Last gear of a micro servo: it turns the control arm and takes 0.188 N m at stall. Height 0 is the wheel's underside; a free gear below ends at -0.1.

- Driving pinion: 8 teeth, module 0.4, 20°, shift +0.15 module, 4.16 mm over the tips, 6.0 mm away, up to 4.0.
- Upper bearing: a fixed collar from 2.9 to 5.9, 4.0 mm bore, 5.2 mm outside. End play: 0.1 mm.
- Housing: radius 4.77 mm up to 4.2, narrowing to 3.8 mm at 5.3. Two fixed lugs above 4.2 leave a 245° gap, its middle facing away from the pinion; travel must be 180°.
- Spindle: 1.3 mm with a flat 0.4 mm off-axis, its end at 3.3. It turns with the gear, flat opposite the gap's middle at mid-travel.
- Arm: 15-tooth spline, 3.9 mm over tips, 3.45 mm at roots, from 6.1 to 8.7. Its 1.7 mm thread-forming screw reaches down to 4.7.

Damp air; 200,000 a year.

Wheel, stop, journal and spline all turn as one, so they are one moulding in glass-filled nylon. Centres of 6.0 mm at module 0.4 give 22 teeth. They carry 0.188 N m / 4.4 mm = 43 N on a 4.0 mm face.

The wheel is hollowed from above to 2.7 mm radius, so the fixed collar reaches into it. The recess floor at 2.8 sets the 0.1 mm end play. The journal is 3.97 mm, for 0.03 mm of running room.

The stop is a 65° tab opposite the spindle's flat: 245° less 65° leaves 180°. It stands on a filled sector that never meets the pinion. Its face of 1.3 mm² takes 55 N at stall, or 42 MPa.

A flatted socket grips the spindle with a light press. A 1.36 mm pilot hole takes the screw. A ring 1.3 mm deep is cored out of the underside and holds the gate, clear of the gear below.

The part in build123d (millimetres):

```python
"""Output gear. z = 0 is the wheel's underside; at mid-travel the driving pinion lies toward +X.
The Z constants count from the servo's underside, 18.1 mm lower."""

import math
from build123d import *

CEILING_Z = 22.3
COLLAR_Z = 21.0
STAGES = [(0.15, 9, 61), (0.2, 13, 47), (0.3, 10, 30), (0.4, 8, 22)]
FORMS = [(0.4, 1.3, 0.55), (0.25, 1.35, 0.5), (0.25, 1.3, 0.5), (0.15, 1.2, 0.54)]
WHEEL_ZS = [(13.75, 14.55), (14.75, 15.65), (15.9, 17.9), (18.1, 22.1)]  # each stage's wheel, from and to
CENTRES = [module * (pinion + wheel) / 2 for module, pinion, wheel in STAGES]
PRESSURE = 20  # degrees
BACKLASH = 0.03
ROOT_GAP = 0.3  # modules
END_PLAY = 0.1
RUN = 0.03
LIGHT_PRESS = 0.015
LEAD_IN = 0.15
MOUTH = 0.3
SPINDLE_D, SPINDLE_L, SPINDLE_Z = 1.3, 11.0, 10.4
FLAT_X = 0.4
BEARING_D = 4.0
JOURNAL_D = BEARING_D - RUN
SPLINE_TEETH, SPLINE_D, SPLINE_ROOT_D = 15, 3.9, 3.45  # Futaba's small spline
SPLINE_Z0, SPLINE_Z1 = 24.2, 26.8
TAB_R0 = 2.7
TAB_R1 = 4.5
TAB_TOP_R = 3.65
TAB_Z = 23.25
TAB_ARC = 65
CORING_R0, CORING_R1, CORING_H = 1.5, 2.8, 1.3  # under the output wheel; its gate lies in here
HORN_SCREW = (1.7, 0.5, 5.0, 3.0, 1.0)
PILOT = 0.8  # of the thread's diameter
UP = (Align.CENTER, Align.CENTER, Align.MIN)
DOWN = (Align.CENTER, Align.CENTER, Align.MAX)


def polar(r, degrees):
    return r * math.cos(math.radians(degrees)), r * math.sin(math.radians(degrees))


def dee(z, play):
    """The section of the spindle's ends, grown by a play on its diameter."""
    with BuildSketch(Plane.XY.offset(z)) as outline:
        Circle((SPINDLE_D + play) / 2)
        with Locations((FLAT_X + play / 2 + SPINDLE_D, 0)):
            Rectangle(2 * SPINDLE_D, 2 * SPINDLE_D, mode=Mode.SUBTRACT)
    return outline.sketch


def tip_r(stage, pinion):
    which = 1 if pinion else 2
    return STAGES[stage][0] * (STAGES[stage][which] / 2 + FORMS[stage][which])


def teeth(stage, pinion, z):
    """Involute teeth of a stage's pinion or wheel, with one on +X; each root is one full round."""
    module, count, shift = STAGES[stage][0], STAGES[stage][1 if pinion else 2], FORMS[stage][0] * (1 if pinion else -1)
    angle = math.radians(PRESSURE)
    base, tip = module * count / 2 * math.cos(angle), tip_r(stage, pinion)
    root = CENTRES[stage] - tip_r(stage, not pinion) - ROOT_GAP * module

    def lean(r):
        return math.acos(min(base / r, 1))

    def half(r):
        thickness = math.pi / 2 + 2 * shift * math.tan(angle) - BACKLASH / module / 2
        return math.degrees(thickness / count + math.tan(angle) - angle - math.tan(lean(r)) + lean(r))

    # The foot is where the round meets the flank at a tangent
    foot = root
    for _ in range(20):
        gap = math.radians(180 / count - half(foot))
        foot = (root + foot * math.sin(gap) * math.tan(math.pi / 4 - (lean(foot) + gap) / 2)) / math.cos(gap)
    start = base if base > foot + module / 20 else foot
    radii = [start + (tip - start) * (k / 4) ** 1.5 for k in range(5)]
    with BuildLine() as tooth:
        for side in (-1, 1):
            Spline(*(polar(r, side * half(r)) for r in radii))
            if start > foot:
                Line(polar(foot, side * half(foot)), polar(start, side * half(start)))
        ThreePointArc(polar(tip, -half(tip)), (tip, 0), polar(tip, half(tip)))
        ThreePointArc(polar(foot, half(foot)), polar(root, 180 / count), polar(foot, 360 / count - half(foot)))
    with BuildSketch(Plane.XY.offset(z)) as outline:
        make_face([edge.rotate(Axis.Z, k * 360 / count) for k in range(count) for edge in tooth.edges()])
    return outline.sketch


def tooth_ends(r, z, size):
    """What a chamfer takes off the upper ends of the spline's teeth, which lead the arm on."""
    with BuildPart() as ring:
        with BuildSketch(Plane.XZ):
            Polygon((r - 2 * size, z + size), (r + size, z - 2 * size), (r + size, z + size), align=None)
        revolve(axis=Axis.Z)
    return ring.part


def serration(z, play=0.0):
    """The output spline's section."""
    pitch, tip, root = 360 / SPLINE_TEETH, (SPLINE_D + play) / 2, (SPLINE_ROOT_D + play) / 2
    with BuildSketch(Plane.XY.offset(z)) as outline:
        Polygon(*(polar(r, (k + share) * pitch) for k in range(SPLINE_TEETH)
                  for r, share in ((root, -0.4), (tip, -0.12), (tip, 0.12), (root, 0.4))), align=None)
    return outline.sketch


def mouth(d, x, z, way, size=LEAD_IN):
    """The lead-in of a bore of diameter d that opens at height z toward way (1 up, -1 down)."""
    return Solid.make_cone(d / 2 + size, d / 2 - size, 2 * size, Plane((x, 0, z), z_dir=(0, 0, -way)))


z0, z1 = WHEEL_ZS[3]
with BuildPart() as gear:
    extrude(teeth(3, False, 0), z1 - z0)
    # Stop tab, shaped to the narrowing housing, on a sector of the wheel that never meshes
    with BuildSketch(Plane.XZ.rotated((0, 0, 180 - TAB_ARC / 2))):
        Polygon((TAB_R0, 0), (TAB_R1, 0), (TAB_R1, CEILING_Z - z0), (TAB_TOP_R, TAB_Z - z0), (TAB_R0, TAB_Z - z0), align=None)
    revolve(axis=Axis.Z, revolution_arc=TAB_ARC)
    # Recess for the bearing collar; its floor is the thrust face
    with Locations((0, 0, COLLAR_Z - END_PLAY - z0)):
        Cylinder(TAB_R0, TAB_Z - COLLAR_Z + END_PLAY, align=UP, mode=Mode.SUBTRACT)
    # Journal and spline
    Cylinder(JOURNAL_D / 2, SPLINE_Z0 - 0.1 - z0, align=UP)
    extrude(serration(SPLINE_Z0 - 0.1 - z0), SPLINE_Z1 - SPLINE_Z0 + 0.1)
    add(tooth_ends(SPLINE_D / 2, SPLINE_Z1 - z0, MOUTH), mode=Mode.SUBTRACT)
    # The wheel is cored out from below
    with BuildSketch():
        Circle(CORING_R1)
        Circle(CORING_R0, mode=Mode.SUBTRACT)
    extrude(amount=CORING_H, taper=3, mode=Mode.SUBTRACT)
    # The socket grips the spindle all round, and its floor sets the end play of the free gear below
    extrude(dee(0, -LIGHT_PRESS), SPINDLE_Z + SPINDLE_L - z0, mode=Mode.SUBTRACT)
    extrude(dee(0, MOUTH), MOUTH, taper=30, mode=Mode.SUBTRACT)
    # Pilot hole for the horn screw
    with Locations((0, 0, SPLINE_Z1 - z0)):
        Cylinder(PILOT * HORN_SCREW[0] / 2, HORN_SCREW[2] - 0.3, align=DOWN, mode=Mode.SUBTRACT)
    add(mouth(PILOT * HORN_SCREW[0], 0, SPLINE_Z1 - z0, 1, 0.2), mode=Mode.SUBTRACT)

result = gear.part
```
